A hand lever locks the width setting of a wearable frame, and it must not open by itself. We need a spring that lies across the inside of the lever, between two side walls whose inner faces are 40 mm apart. Each wall is 2 mm thick, and the lever is 43.8 mm long over them at that height.

When the lever is pressed shut, a fixed nose 4 mm wide, centred 7 mm from the middle of the span, forces the spring 0.55 mm aside and then lets it snap back underneath. It should resist with about 10 N, so that a thumb can still open it. It works outdoors, in rain and sweat. 20,000 a year.

A straight wire is enough: the lever's two walls are its supports and the nose loads it between them. That leaves one size to find. For 1.2 mm stainless spring wire, EI is about 19,300 N mm². Pushed 0.55 mm aside at 27 mm from one wall and 13 mm from the other, it resists with about 10.3 N if its ends are free to tilt. The bending stress is then near 535 MPa, well within what hard-drawn 301 stands again and again, and the steel needs no plating against sweat.

The lever's holes must leave the ends free. As drawn they are 1.25 mm, which is too close: over the 1.6 mm of wire in each wall they let it tilt 1.8°, where free ends tilt 3.0° at the near wall and 2.4° at the far one. The walls then clamp the wire, and the force rises above the 10 N asked for, to over 20 N if they do not give. So the lever's designer is asked to open the holes to 1.3 mm before the lever is made, which allows 3.6°. Their play takes 0.05 mm off the push and leaves about 9.4 N.

The wire is 43 mm long. It passes through both walls and ends 0.4 mm inside each outer face, which leaves a small pocket for a drop of soft glue, which lets the end tilt, and no sharp end for a finger. With no bends or hooks, it is only straightened, cut and deburred, and it can go in either way round.

The model, in FreeCAD:

```python
"""Lock spring."""

import FreeCAD as App
import Part
from FreeCAD import Vector

LOCK_WIRE = (1.2, 43)

spring = Part.makeCylinder(LOCK_WIRE[0] / 2, LOCK_WIRE[1], Vector(0, 0, 0))

result = spring
Part.show(result)
```
